We need the cross member that ties the two fork pockets of a fork-carried manipulator together. The same piece is used in two places. Take x from the machine's middle and z from the floor.

The pockets' facing walls are at x = ±409 mm and reach up to z = 64. At the rear, two 80 × 80 mm posts stand on the member at x = ±315, with their feet at z = 64. Further forward, two 15 mm upright plates stand on it at x = ±332, also at z = 64. Nothing may touch the floor.

The worst load comes at the forward place when the arm is at full reach and shifted to one side: 30 kN down through one plate and 16 kN through the other. It works outdoors and is welded into the base. We need 40 a year.

The load sits close to the supports: each plate is only 77 mm from a pocket wall. With 30 and 16 kN the nearer wall carries 28.7 kN, which bends the member with 28.7 × 0.077 = 2.2 kN m.

I use S355 hollow section, 80 × 60 × 6 mm, laid with the 80 mm side flat. Its section modulus is about 24.6 cm³, so the stress is 90 MPa. The 80 mm width matches the posts, so their front and rear walls stand over the sill's walls. The 60 mm height leaves 4 mm above the floor when the top is at z = 64.

The piece is sawn square to 818 mm, the distance between the pocket walls, and needs no holes. The walls close its ends when it is welded in. It is painted with the base.

CAD program (build123d, mm):

```python
"""Sill. One lies under the posts. A second takes the toes of the upright plates to the fork pockets.

Drawn on end: z runs along the sill from its end at the machine's x = -409. Here x points forward and y up, from the section's middle, which lies 34 above the floor.
"""

from collections import namedtuple
from build123d import *

Section = namedtuple("Section", "w h wall r")
SILL = Section(80, 60, 6, 12)
LIGHT = 8
POCKET_X = 497
POCKET_W = 160
POCKET_IN = POCKET_X - POCKET_W / 2 - LIGHT


def hollow(section):
    with BuildSketch() as outline:
        RectangleRounded(section.w, section.h, section.r)
        RectangleRounded(section.w - 2 * section.wall, section.h - 2 * section.wall, section.r - section.wall, mode=Mode.SUBTRACT)
    return outline.sketch


section = SILL
length = 2 * POCKET_IN

with BuildPart() as tube:
    extrude(hollow(section), length)

result = tube.part
```
